Control rods in a helicopter kit need an end that snaps onto a ball by hand, swivels freely and can be pulled off again for repair. The ball is 4.75 mm across and its centre stands 3.3 mm above the face it is mounted on; the rod may tilt about 15° to that face. The rod is steel with an M1.4 thread 6.5 mm long, and turning the end on it must set the link's length. A servo at its peak of 0.15 N m on a 12.5 mm horn pushes and pulls with 12 N. There must be no play that the pilot would feel. One kit uses fourteen, so 70,000 are needed each year.

Acetal is springy and slides well on metal, and 70,000 a year pays for a mould with many cavities. The eye is 7.2 mm across and 2 mm thick, with a socket of 4.8 mm. Towards each face the socket narrows to 4.53 mm, so the ball snaps past about 0.2 mm of lip and stays in. Both faces are alike, and the end can go on either way round. Twelve newtons along the rod load the two 1.2 mm walls with less than 3 MPa, and don't push towards the lips.

From the eye a neck runs into a round shank of 3.2 mm, which leaves 0.9 mm of wall round the thread. The end reaches 11 mm from the ball's centre, so the whole 6.5 mm thread fits and its core hole still stops 1.5 mm short of the socket.

A thin side core only starts the rod's hole. A jig then guides drill and tap, which keeps a long, slender pin out of the mould.

The part in CadQuery (millimetres):

```python
"""Link end."""

import math
import cadquery as cq

PITCH = 0.3
PLAY = 0.05
BALL_D = 4.75
EYE_D, EYE_T, END_L, ROD_D, ROD_THREAD = 7.2, 2, 11, 1.4, 6.5
EYE_LIP = 0.8
NECK_X, NECK_D = 5.5, 2.6


def leg(hypotenuse, other):
    return math.sqrt(hypotenuse ** 2 - other ** 2)


def ball_eye():
    """The socket that snaps over a link ball, with a lead-in on each side. It is sized to its ball with a link reamer."""
    r = (BALL_D + PLAY) / 2
    lip, mouth = leg(r, EYE_LIP), EYE_T / 2
    return (
        cq.Workplane("XZ")
        .moveTo(0, -mouth)
        .lineTo(r, -mouth)
        .lineTo(lip, -EYE_LIP)
        .threePointArc((r, 0), (lip, EYE_LIP))
        .lineTo(r, mouth)
        .lineTo(0, mouth)
        .close()
        .revolve(360, (0, 0, 0), (0, 1, 0))
    )


d = ROD_D
r = d / 2 + 0.9

# Two circles joined by their tangents
open_ = math.acos((EYE_D - NECK_D) / 2 / NECK_X)
eye_u, eye_v = EYE_D / 2 * math.cos(open_), EYE_D / 2 * math.sin(open_)
neck_u, neck_v = NECK_X + NECK_D / 2 * math.cos(open_), NECK_D / 2 * math.sin(open_)
eye = (
    cq.Workplane("XY")
    .workplane(offset=-EYE_T / 2)
    .moveTo(eye_u, eye_v)
    .lineTo(neck_u, neck_v)
    .threePointArc((NECK_X + NECK_D / 2, 0), (neck_u, -neck_v))
    .lineTo(eye_u, -eye_v)
    .threePointArc((-EYE_D / 2, 0), (eye_u, eye_v))
    .close()
    .extrude(EYE_T)
)

rod = (
    cq.Workplane("XY")
    .polyline([(3.2, 0), (3.2, 0.9), (5, r), (END_L - 0.3, r), (END_L, r - 0.3), (END_L, 0)])
    .close()
    .revolve(360, (0, 0, 0), (1, 0, 0))
)

# A blind thread, and the core hole that goes two pitches further
thread = cq.Workplane("YZ", origin=(END_L, 0, 0)).circle(d / 2).extrude(-ROD_THREAD)
core = (
    cq.Workplane("YZ", origin=(END_L - ROD_THREAD, 0, 0))
    .circle((d - PITCH) / 2)
    .extrude(-2 * PITCH)
)

result = eye.union(rod).cut(thread).cut(core).cut(ball_eye())
```
